Wanted: the small gear of a compound pair in a servo's gear train, 50,000 a year. It turns at up to 4,100 rpm on a fixed, hardened 2 mm pin, in grease, and carries a brass wheel 0.8 mm thick with a 2.90 mm bore. The wheel has to stay fixed to it.

Measure from the wheel's upper face, z = 0. Your teeth drive a brass wheel of 48 teeth, module 0.3, 25 degrees, shifted -0.2, on an axis 9 mm away. That wheel's teeth lie between z 0.35 and 1.45, and it is lowered into mesh from above.

Fixed limits on the pin are a bush face at z -1.0 below and another gear's end at z 1.8 above. Your part rubs on either.

The worst torque is 0.03 N m, when the servo's arm takes a knock. Play on the pin should be about 0.01 mm.

Nine millimetres between axes at module 0.3 leaves 12 teeth. Each works four times per turn of the big wheel, so I use case-hardening steel, 16MnCr5, turned, hobbed and hardened. A +0.2 shift matches the wheel and thickens the roots.

The root circle is 2.97 mm. Below the teeth a ground spigot of 2.93 mm is pressed into the wheel with 0.03 mm of interference. Being smaller than the root circle, it lets the hob run out freely. The wall between spigot and bore is 0.46 mm.

The spigot stands 0.15 mm out of the wheel, so hard steel takes the thrust on the bush and the wheel's face stays clear. The teeth are 1.75 mm long, which leaves 0.05 mm to the gear above. Their upper ends are chamfered 0.3 mm so that the next wheel slides into mesh.

The bore is 2.01 mm, reamed before hardening and lapped to size after pressing.

CAD program (CadQuery, mm):

```python
"""First pinion."""

import math
import cadquery as cq

STAGE_2 = (0.3, 12, 48, 0.05)
PRESSURE_ANGLE, SHIFT = 25, 0.2  # pinions are shifted outward and wheels inward
WHEEL_1_FACE = 0.8
PINION_1_FACE = 1.75
SMALL_SEAT_D = 2.9
GEAR_PRESS = 0.03  # the pinions' ground spigots (h6) are this much over their wheels' bores (H7)
THRUST = 0.15  # each spigot stands out of its wheel as a thrust face
CHAMFER, LEAD_IN = 0.1, 0.3
CENTRE_PIN_D = 2
PIN_PLAY = 0.01  # the bore is this much over the pin


def tip_d(module, teeth, shift, _):
    return module * (teeth + 2 + 2 * shift)


def pinion_of(stage):
    return stage[0], stage[1], SHIFT, 0


def tooth_outline(module, teeth, shift, backlash):
    """The outline of an involute gear with round roots; one tooth points along +x."""
    alpha, pitch = math.radians(PRESSURE_ANGLE), 2 * math.pi / teeth
    base = module * teeth / 2 * math.cos(alpha)
    root, tip = module * (teeth / 2 + shift - 1.25), tip_d(module, teeth, shift, backlash) / 2
    foot = root + 0.2 * module
    start = max(base, foot)

    def at(radius, turn):
        return radius * math.cos(turn), radius * math.sin(turn)

    def flank(radius, tooth, side):
        roll = math.acos(base / max(radius, base))
        half = (math.pi / 2 + 2 * shift * math.tan(alpha) - backlash / module) / teeth + math.tan(alpha) - alpha - math.tan(roll) + roll
        return at(radius, tooth * pitch + side * half)

    outline = cq.Workplane("XY").moveTo(*flank(foot, 0, -1))
    for k in range(teeth):
        rise, fall = ([flank(start + f * (tip - start), k, side) for f in (0, 0.1, 0.3, 0.65, 1)] for side in (-1, 1))
        if start > foot:
            outline = outline.lineTo(*rise[0])
        outline = (
            outline.threePointArc(rise[1], rise[2])
            .threePointArc(rise[3], rise[4])
            .threePointArc(at(tip, k * pitch), fall[4])
            .threePointArc(fall[3], fall[2])
            .threePointArc(fall[1], fall[0])
        )
        if start > foot:
            outline = outline.lineTo(*flank(foot, k, 1))
        outline = outline.threePointArc(at(root, (k + 0.5) * pitch), flank(foot, k + 1, -1))
    return outline.close()


def half_section(points):
    """A turned outline of (diameter, height) points."""
    return cq.Workplane("XZ").polyline([(d / 2, z) for d, z in points]).close()


def bore(diameter, top, bottom):
    """A bore from its top down, with both mouths broken."""
    return [(diameter + 2 * CHAMFER, top), (diameter, top - CHAMFER), (diameter, bottom + CHAMFER), (diameter + 2 * CHAMFER, bottom)]


FIRST_PINION = (pinion_of(STAGE_2), PINION_1_FACE, CENTRE_PIN_D, SMALL_SEAT_D, WHEEL_1_FACE)


def spigot(seat_d, seat_l):
    """What is pressed into the wheel, from its end up to the teeth at z = 0."""
    return [(seat_d + GEAR_PRESS - 2 * CHAMFER, -seat_l - THRUST), (seat_d + GEAR_PRESS, -seat_l), (seat_d + GEAR_PRESS, 0)]


def tooth_ends(teeth, face):
    """The lead-in on which a pinion slides into mesh."""
    return [(tip_d(*teeth), face - LEAD_IN), (tip_d(*teeth) - 2 * LEAD_IN, face)]


def spigot_pinion(teeth, face, pin_d, seat_d, seat_l):
    end, rim_d = -seat_l - THRUST, tip_d(*teeth)
    lead_in = half_section([(rim_d + 2 * LEAD_IN, face - 2 * LEAD_IN), tooth_ends(teeth, face)[-1], (rim_d + 2 * LEAD_IN, face)])
    return (
        tooth_outline(*teeth)
        .extrude(face)
        .cut(lead_in.revolve())
        .union(half_section([(0, end), *spigot(seat_d, seat_l), (0, 0)]).revolve())
        .cut(half_section([(0, face), *bore(pin_d + PIN_PLAY, face, end), (0, end)]).revolve())
    )


result = spigot_pinion(*FIRST_PINION)
```
